Design the hub for a 65 mm rubber tyre on a light indoor robot car, 40,000 a year. Distances are from the tyre's middle plane. The drive shaft comes from inboard, 5.4 mm round with flats 3.5 mm apart, from a shoulder at 18.3 to its tip at 10.1. The tyre is 26 mm wide; its two beads, 1.9 mm wide and 48.5 mm inside, lie between 9.7 and 11.6 on either side. Screw heads on the gearbox stand 13.8 mm inboard, 19 to 25 mm from the axis, and the gearbox itself begins at 18.6. The wheel carries 2.4 N, with 1.4 N sideways at the floor in a turn, and 0.049 N·m when stalled. Pupils push it on by hand and pull it off again.

Hand fitting on a moulded shaft rules out a tight bore. The socket clears the shaft by 0.1 mm; two ribs on each flat grip it by 0.1 mm in all, and narrow lands on the round sides centre it. The ribs crush a little and take up the scatter of both parts.

The hub is moulded in ABS. Two slides form the tyre's seat, which lies between flanges and could not be drawn otherwise.

The seat is 49.6 mm across, so the beads are stretched by about 2 %. Each sits in a 2 mm groove between a 52.4 mm flange and a low rib, which hold it against the side load. The rim is 25.6 mm wide and stays 1 mm clear of the screw heads.

Five spokes, 2.6 mm thick, lie near the outer face and are stiffened behind by ribs 1.1 mm thick. A long boss reaches back to the shaft's shoulder; beyond the 8.6 mm socket it is cored out, to avoid a thick lump that would sink.

The model, in build123d:

```python
"""Wheel hub. z = 0 is the tyre's middle plane, +z outboard. SHAFT_TIP and SHAFT_SHOULDER alone count outboard from the gearbox's middle, at z = -28.6."""

from math import cos, radians, sin
from build123d import *

UP = (Align.CENTER, Align.CENTER, Align.MIN)
DOWN = (Align.CENTER, Align.CENTER, Align.MAX)
CUT = Mode.SUBTRACT
DRAFT = 0.6  # of moulded walls, degrees
RIM_W, RIM_SEAT_D, RIM_BORE_D, RIM_FLANGE_D, RIM_FLANGE_T = 25.6, 49.6, 46.6, 52.4, 1.2
BEAD_W = 2
BEAD_RIB_H = 0.9
LEDGE_D, LEDGE_T = 41.6, 1.3
SPOKES, STAR_Z, STAR_T, STAR_DRAFT = 5, 8.5, 2.6, 10
SPOKE_TIP_W, STAR_NOTCH_R, STAR_NOTCH_ROUND = 5.6, 11.4, 3
DIMPLE_R, DIMPLE_D = 16, 2
DISH_D, DISH_FLOOR_D, DISH_FLOOR_Z, DISH_WALL = 17, 15, 5.5, 1.4
HUB_CAP_D, HUB_CAP_Z, HUB_NUT_R, HUB_NUT_D = 9, 10.4, 6, 1.4
HUB_BOSS_D, HUB_CORE_D, SPOKE_RIB_T, SPOKE_RIB_H = 8.2, 3.3, 1.1, 9
SHAFT_D, SHAFT_FLATS, SHAFT_TIP, SHAFT_SHOULDER = 5.4, 3.5, 18.5, 10.3  # the TT motor's double-flat shaft
CRUSH, CRUSH_R, CRUSH_PITCH, SOCKET_PLAY, SOCKET_LAND = 0.1, 0.3, 2.4, 0.1, 0.8  # sockets clear this shaft and grip it by ribs and narrow lands alone; crush and play count both sides
LIGHT_PRESS = 0.03
LEAD_IN = 0.3  # by which the socket's mouth is wider on each side
TRACK = 134
BOX_X = 38.4


def polar(r, angle):
    return r * cos(radians(angle)), r * sin(radians(angle))


def flatted(d, flats):
    """A circle with two flats across y."""
    with BuildSketch() as section:
        Circle(d / 2)
        Rectangle(d + 1, flats, mode=Mode.INTERSECT)
    return section.sketch


def shaft_socket():
    """Clear of the flatted shaft, with a narrow land at each round side, which centres it, and two crush ribs on each flat."""
    with BuildSketch() as socket:
        add(flatted(SHAFT_D + SOCKET_PLAY, SHAFT_FLATS + SOCKET_PLAY))
        Rectangle(2 * SHAFT_D, SOCKET_LAND, mode=CUT)
        add(flatted(SHAFT_D - LIGHT_PRESS, SHAFT_FLATS))
        with GridLocations(CRUSH_PITCH, SHAFT_FLATS - CRUSH + 2 * CRUSH_R, 2, 2):
            Circle(CRUSH_R, mode=CUT)
    return socket.sketch


WHEEL_Z = TRACK / 2 - BOX_X
HUB_BOSS_END = SHAFT_SHOULDER - WHEEL_Z
BEAD_Z = RIM_W / 2 - RIM_FLANGE_T
RIM_SLOPE = 0.2  # of the flanges' and ribs' sides, so that the slides draw


def rim_section():
    seat, flange, bore, half = RIM_SEAT_D / 2, RIM_FLANGE_D / 2, RIM_BORE_D / 2, RIM_W / 2
    rib = BEAD_Z - BEAD_W
    outer = [(seat, rib - RIM_FLANGE_T - RIM_SLOPE), (seat + BEAD_RIB_H, rib - RIM_FLANGE_T), (seat + BEAD_RIB_H, rib - RIM_SLOPE), (seat, rib),
             (seat, BEAD_Z), (flange, BEAD_Z + RIM_SLOPE), (flange, half - 0.3), (flange - 0.3, half)]
    inner = [(bore + 0.4, half), (bore - 0.2, STAR_Z + LEDGE_T), (LEDGE_D / 2 + 0.2, STAR_Z + LEDGE_T), (LEDGE_D / 2, STAR_Z), (bore, STAR_Z), (bore + 0.3, -half)]
    with BuildSketch(Plane.XZ) as section:
        Polygon(*[(r, -z) for r, z in reversed(outer)], *outer, *inner, align=None)
    return section.sketch


def centre_section():
    top, under = STAR_Z + STAR_T, DISH_FLOOR_Z - DISH_WALL
    with BuildSketch(Plane.XZ) as section:
        Polygon((0, HUB_BOSS_END), (HUB_BOSS_D / 2, HUB_BOSS_END), (HUB_CAP_D / 2, under), (DISH_FLOOR_D / 2 + DISH_WALL - 0.3, under), (DISH_D / 2 + DISH_WALL - 0.3, STAR_Z),
                (DISH_D / 2 + DISH_WALL - 0.3, top), (DISH_D / 2, top), (DISH_FLOOR_D / 2, DISH_FLOOR_Z), (HUB_CAP_D / 2 + 0.2, DISH_FLOOR_Z), (HUB_CAP_D / 2, HUB_CAP_Z - 0.5),
                (HUB_CAP_D / 2 - 0.5, HUB_CAP_Z), (0, HUB_CAP_Z), align=None)
    return section.sketch


reach, under = RIM_BORE_D / 2 + 0.8, DISH_FLOOR_Z - DISH_WALL
socket = SHAFT_TIP - SHAFT_SHOULDER + 0.4
with BuildPart() as rib:
    with BuildSketch(Plane.XY.offset(STAR_Z)):
        with Locations(((DISH_FLOOR_D / 2 + 0.6 + reach) / 2, 0)):
            Rectangle(reach - DISH_FLOOR_D / 2 - 0.6, SPOKE_RIB_T)
    extrude(amount=-SPOKE_RIB_H, taper=DRAFT)
    with BuildSketch(Plane.XZ):
        Polygon((0, STAR_Z), (0, under), (DISH_D / 2 + DISH_WALL, under), (reach, STAR_Z - SPOKE_RIB_H), (reach, STAR_Z), align=None)
    extrude(amount=SPOKE_RIB_T, both=True, mode=Mode.INTERSECT)
with BuildPart() as hub:
    with BuildSketch(Plane.XY.offset(STAR_Z)) as star:
        corners = []
        for k in range(SPOKES):
            turn = k * 360 / SPOKES
            corners += [Vector(reach, s * SPOKE_TIP_W / 2).rotate(Axis.Z, turn) for s in (-1, 1)] + [Vector(polar(STAR_NOTCH_R, turn + 180 / SPOKES))]
        Polygon(*corners, align=None)
        fillet(star.vertices().sort_by_distance((0, 0, 0))[:SPOKES], STAR_NOTCH_ROUND)
        Circle(DISH_D / 2 + 0.2, mode=CUT)
    extrude(amount=STAR_T, taper=STAR_DRAFT)
    revolve(rim_section(), Axis.Z)
    revolve(centre_section(), Axis.Z)
    with PolarLocations(0, SPOKES):
        add(rib.part)
    with Locations((0, 0, DISH_FLOOR_Z)), PolarLocations(HUB_NUT_R + 0.2, SPOKES, 180 / SPOKES):
        Cylinder(HUB_NUT_D / 2, HUB_NUT_D, align=UP)
    with Locations((0, 0, STAR_Z + STAR_T)), PolarLocations(DIMPLE_R, SPOKES):
        Cone(DIMPLE_D / 4, DIMPLE_D / 2, DIMPLE_D / 4, align=DOWN, mode=CUT)
    extrude(Plane.XY.offset(HUB_BOSS_END) * shaft_socket(), socket, mode=CUT)
    extrude(Plane.XY.offset(HUB_BOSS_END) * flatted(SHAFT_D + 2 * LEAD_IN, SHAFT_FLATS + 2 * LEAD_IN), 0.7, taper=30, mode=CUT)  # lead-in
    with Locations((0, 0, HUB_BOSS_END + socket)):
        Cone(HUB_CORE_D / 2, HUB_CORE_D / 2 - 0.25, HUB_CAP_Z - DISH_WALL - HUB_BOSS_END - socket, align=UP, mode=CUT)

result = hub.part
```
